Trim and function keys on a toy's gamepad: each key serves two push switches, one under either end. Datum: the remote's parting plane, z toward the player, key centred at x = 0.

- Switch plungers: 3.5 mm across, 7.6 mm apart along x, tips at z = 6.5, travel 0.25 mm, each with its own return spring.
- Face of the remote: inside at z = 9.4, outside at z = 11. Opening 13.6 × 3.9 mm with 1.2 mm corners.
- The next key's centre is 15.4 mm away along x.
- Pressing one end must work that switch alone. The key must not fall out or jam, and must be easy to feel.
- 240,000 a year.

With 0.25 mm of travel over a 7.6 mm pitch, the key tips by only 1.9°, so it needs no pivot. It lies loose on both plungers, and when one end is pressed it turns about the other.

Two posts, 2.4 mm across, stand on the plungers. The bar is 13 × 3.4 mm at its foot, and 0.25 to 0.33 mm clear of the opening on each side. It stands 0.7 mm proud, with a shallow hollow along its top for the finger.

A flange 0.9 mm wider all round keeps it in the remote. It sits 0.3 mm below the face's inside, because its far end rises about 0.12 mm when the key tips. At 14.8 mm long it leaves 0.6 mm to the next key's flange.

The shape parts at the flange's upper face, so black ABS is moulded in a plain two-part tool. Standing square, the bar's sides, 2.6 mm high, and the flange's edge would scuff on their way out. Both therefore have 1° of draft away from that face, which takes 0.05 mm off each side of the bar at its top. The posts have 3°.

CAD program (CadQuery, mm):

```python
"""Rocker key. One bar that lies on two plungers, trapped under the shell by its flange. Pressed at one end, it tips about the other plunger."""

import cadquery as cq

DRAFT = 1
PAD_WALL = 1.6
FRONT_H = 11
FACE_IN = FRONT_H - PAD_WALL
KEY_W = 13
KEY_H = 3.4
KEY_PROUD = 0.7
KEY_SPAN, KEY_FLANGE, KEY_PLAY = 7.6, 0.9, 0.3
TACT_H = 9.5
PCB_TOP = -3


def oblong(width, depth, radius):
    return cq.Sketch().rect(width, depth).vertices().fillet(radius)


top, flange = FRONT_H + KEY_PROUD, FACE_IN - KEY_PLAY

# the tool parts at the flange's upper face; bar and flange narrow away from it
key = (
    cq.Workplane("XY", origin=(0, 0, flange))
    .placeSketch(oblong(KEY_W, KEY_H, 1))
    .extrude(top - flange, taper=DRAFT)
    .faces(">Z")
    .edges()
    .fillet(0.4)
)
dish = cq.Workplane("XZ", origin=(0, 0, top + 11.6)).circle(12).extrude((KEY_H + 1) / 2, both=True)
rim = (
    cq.Workplane("YX", origin=(0, 0, flange))
    .placeSketch(oblong(KEY_H + 2 * KEY_FLANGE, KEY_W + 2 * KEY_FLANGE, 1))
    .extrude(1.1, taper=DRAFT)
)
pins = (
    cq.Workplane("YX", origin=(0, 0, flange - 1.1))
    .rarray(1, KEY_SPAN, 1, 2)
    .circle(2.4 / 2)
    .extrude(flange - 1.1 - (PCB_TOP + TACT_H), taper=3)
)

result = key.cut(dish).union(rim).union(pins)
```
